The blade cartridge of a lettuce cutter must stay down when the pusher is raised with leaves stuck to it, yet come free by hand for washing. One clip at each side does this, and it must stay on the machine when open.

Measured from the axis of a Ø12.7 upright rod, outwards positive, heights from the cartridge's top, in mm:
- The cartridge's edge is at −22 and its opening begins at −37. A boss round the rod is level with its top.
- The pusher's plate comes down inside −36.
- A bracket's nose stands at 13, its lower edge at −35.5. From there its underside falls inwards at 45° for 2.5.
- A rubber ring on the rod rests on the clip and takes the pusher's landing.
- The clip must snap on from above, unhook with a finger, then rise and swing round the rod.
- No cutting load; wet and washed by hand.
- 6,000 a year.

Snapping on and off every day without tools asks for a spring, and wet food asks for stainless, so this is 301 spring strip, 0.76 mm thick, pierced and bent in a progressive die.

A 13.2 mm hole threads the clip on the rod, where it can rise and turn but not get lost. The flat part lies on the boss and the cartridge. Its tongue reaches 34 mm in, which puts 12 mm on the cartridge and stays 2 mm short of the pusher's plate.

The leg hangs outside the bracket and turns in at 45° to lie against the nose's underside. The catch hooks about 2 mm behind the nose. Springing it out by 2.2 mm over a 35 mm leg gives 3 × 193,000 × 0.76 × 2.2/(2 × 35²) ≈ 400 MPa, which leaves spring temper room for preload. With a square leg there is none: the catch only touches the nose, and nothing presses the cartridge down. So the leg leans in by about 4.5°, and the free catch stands 3 mm further in than it sits. Hooked, it pushes inwards on the 45° underside, which draws the clip down onto the cartridge. Snapping on springs it out by 5.2 mm, which gives about 930 MPa by the same sum. The flat part bends too, so the true stress is lower, but the strip must be full hard, which yields at about 965 MPa.

Below the catch a tab, 14 mm wide, slopes outwards at 22° to the leg. As the leg leans in, its tip starts about 2 mm inside the nose's face. Pressing the tongue tips the clip on the rod and swings the tab out, so that it rides over the nose on the way down. A finger pulls it to unhook. The bends have a 3 mm inside radius, four thicknesses, so that the hard strip doesn't crack.

The part in OpenSCAD (millimetres):

```openscad
// Hold-down clip, drawn free; under the nose its catch sits 3 mm further out.

$fn = 96;
eps = 0.01;

NOSE_X = 140;
RAMP_Z = -7.5;
BOSS_H = 28;
ROD_X = 127;
HOLDER_H = BOSS_H;
CLIP_T = 0.76;
CLIP_W = 26;
CLIP_TONGUE = 34;
CLIP_LEG_X = 14.5;
CLIP_LEG_H = 32;
CLIP_HOLE = 13.2;
CLIP_R = 4 * CLIP_T;  // spring strip takes no tighter bend
TAB_W = 14;
TAB_L = 11;
TAB_ANGLE = 22;
CATCH_L = 5.5;
CATCH_ANGLE = 45;
CLIP_LEAN = 4.45;  // preload: the leg leans in, so that the free catch stands 3 mm further in than it sits

// Vector of the given length, turned by angle from straight down.
function downward(length, angle) = length * [sin(angle), -cos(angle)];

// Unit vector to the left of a run with the given angle from straight down.
function normal(angle) = [cos(angle), sin(angle)];

// Corners of the free strip's middle line: tongue, leg, the catch that bears under the bracket's nose, and the lead-in tab.
runs = [90, -CLIP_LEAN, -CATCH_ANGLE - CLIP_LEAN, TAB_ANGLE - CLIP_LEAN];  // angles from straight down
bend = [CLIP_LEG_X, CLIP_T / 2];
knee_z = -HOLDER_H + RAMP_Z + ROD_X + CLIP_LEG_X - NOSE_X - CLIP_T / sqrt(2);  // as it sits, with the leg upright
knee = bend + downward(bend.y - knee_z, runs[1]);
apex = knee + downward(CATCH_L, runs[2]);
tip = apex + downward(TAB_L, runs[3]);
clip_line = [[-CLIP_TONGUE, CLIP_T / 2], bend, knee, apex, tip];

// One side of the strip's bend at corner p, between runs at angles a and b.
// The catch bends the other way from the leg and the knee.
function bend_arc(p, a, b, side) =
    let (
        turn = sign(a - b),
        r = CLIP_R + CLIP_T / 2,
        mitre = (normal(a) + normal(b)) / (1 + normal(a) * normal(b)),
        centre = p - turn * r * mitre,
        steps = ceil(abs(b - a) * $fn / 360)
    )
    [for (i = [0:steps])
        centre + (turn * r + side * CLIP_T / 2) * normal(a + (b - a) * i / steps)];

// The strip's left (side = 1) or right (side = -1), half its thickness from the middle line.
function clip_side(side) = [
    clip_line[0] + side * CLIP_T / 2 * normal(runs[0]),
    for (i = [1:3]) each bend_arc(clip_line[i], runs[i - 1], runs[i], side),
    clip_line[4] + side * CLIP_T / 2 * normal(runs[3])
];

module strip() {
    left = clip_side(1);
    right = clip_side(-1);
    rotate([90, 0, 0])
        linear_extrude(CLIP_W, center = true)
            polygon([each left, for (i = [len(right) - 1:-1:0]) right[i]]);
}

// narrow the strip to the tab below the leg
module notches() {
    for (side = [-1, 1])
        translate([0, side * TAB_W, -CLIP_LEG_H * cos(CLIP_LEAN) - TAB_L])
            rotate([90, 0, 90])
                linear_extrude(2 * CLIP_LEG_X)
                    offset(r = 1) offset(delta = -1)
                        square([TAB_W, 2 * TAB_L], center = true);
}

// Waste outside the rounded corners of a strip end at p that points at angle from straight down.
module end_corners(p, angle, width, r) {
    translate([p.x, 0, p.y])
        rotate([0, 90 - angle, 0])
            linear_extrude(2 * CLIP_T, center = true)
                difference() {
                    translate([-r, -width / 2 - eps])
                        square([r + eps, width + 2 * eps]);
                    hull()
                        for (side = [-1, 1])
                            translate([-r, side * (width / 2 - r)])
                                circle(r);
                }
}

module clip() {
    difference() {
        strip();
        notches();
        end_corners(clip_line[0], -90, CLIP_W, CLIP_W / 2 - 1);
        end_corners(tip, runs[3], TAB_W, TAB_W / 2 - 1);
        cylinder(d = CLIP_HOLE, h = 4 * CLIP_T, center = true);
    }
}

clip();
```
